- Catches solder wire as it leaves two feed rollers and leads it into a guide tube.
- Datum: the point where the rollers grip, on the wire's vertical line; distances run down.
- Rollers: 14 mm across with its centre 7.4 mm to the left, and 13.5 mm across with its centre 6.6 mm to the right. The right one is sprung and moves with the wire's size, from 0.15 mm nearer to 1.35 mm farther.
- A bought tube fitting screws into the feeder's underside, 29 mm down. This part is joined to the fitting first and enters with it, through an M6 thread of 5 mm core.
- The fitting's bore is 3 mm, from 24 to 30.7 mm down. The guide tube's end stops at 30.7 mm.
- Wire: 0.6 to 1.2 mm, soft, flux-cored, pushed with about 10 N. It must not buckle or catch.
- 300 a year.

Soft wire buckles where it is unsupported, so the nose goes as far up between the rollers as it can. It is 3 mm across and ends 5.5 mm below the grip, with at least 0.65 mm to either roller, even with the right one fully in. A 60 degree funnel, 2.6 mm at its mouth, catches the wire's end.

The fine bore is 1.6 mm, for wire up to 1.2 mm. It runs for only about 10 mm; below that the bore widens to 2 mm, which cuts friction and makes drilling easier.

The body is 4.5 mm across, to pass the 5 mm core of the thread. Its 2.95 mm spigot fills the fitting's bore and ends where the guide tube stops, so the wire meets no gap. The 0.05 mm of play takes retaining compound.

Free-cutting brass turns cleanly at these small walls. Nickel plating keeps flux off it.

The part in CadQuery (millimetres):

```python
"""Wire outlet: origin on its axis at the feeder's underside, 29 mm below the rollers' grip; z runs up."""

import math
import cadquery as cq


def lathe(profile):
    """A solid of revolution about z, from (diameter, z) corners."""
    half = cq.Workplane("XZ").polyline([(d / 2, z) for d, z in profile]).close()
    return half.revolve(360, (0, 0, 0), (0, 1, 0))


FITTING_THREAD = 5
FITTING_STOP = -1.7
OUTLET = [(2.6, FITTING_STOP), (2.95, FITTING_STOP + 0.5), (2.95, FITTING_THREAD), (4.5, FITTING_THREAD), (4.5, 17), (3, 20), (3, 23.5)]
OUTLET_BORE, OUTLET_FUNNEL, OUTLET_RELIEF = 1.6, (2.6, 60), (2, 13)  # the funnel's mouth and angle; the wider lower bore and its end

(mouth, angle), (relief, step), nose = OUTLET_FUNNEL, OUTLET_RELIEF, OUTLET[-1][1]
throat = nose - (mouth - OUTLET_BORE) / 2 / math.tan(math.radians(angle / 2))
point = step + 0.3 * (relief - OUTLET_BORE)  # where the drill point's cone meets the bore

# bonded into the tube fitting with retaining compound, it leads the wire from the nip into the guide tube
outlet = lathe([(relief, FITTING_STOP), *OUTLET, (mouth, nose), (OUTLET_BORE, throat), (OUTLET_BORE, point), (relief, step)])

result = outlet
```
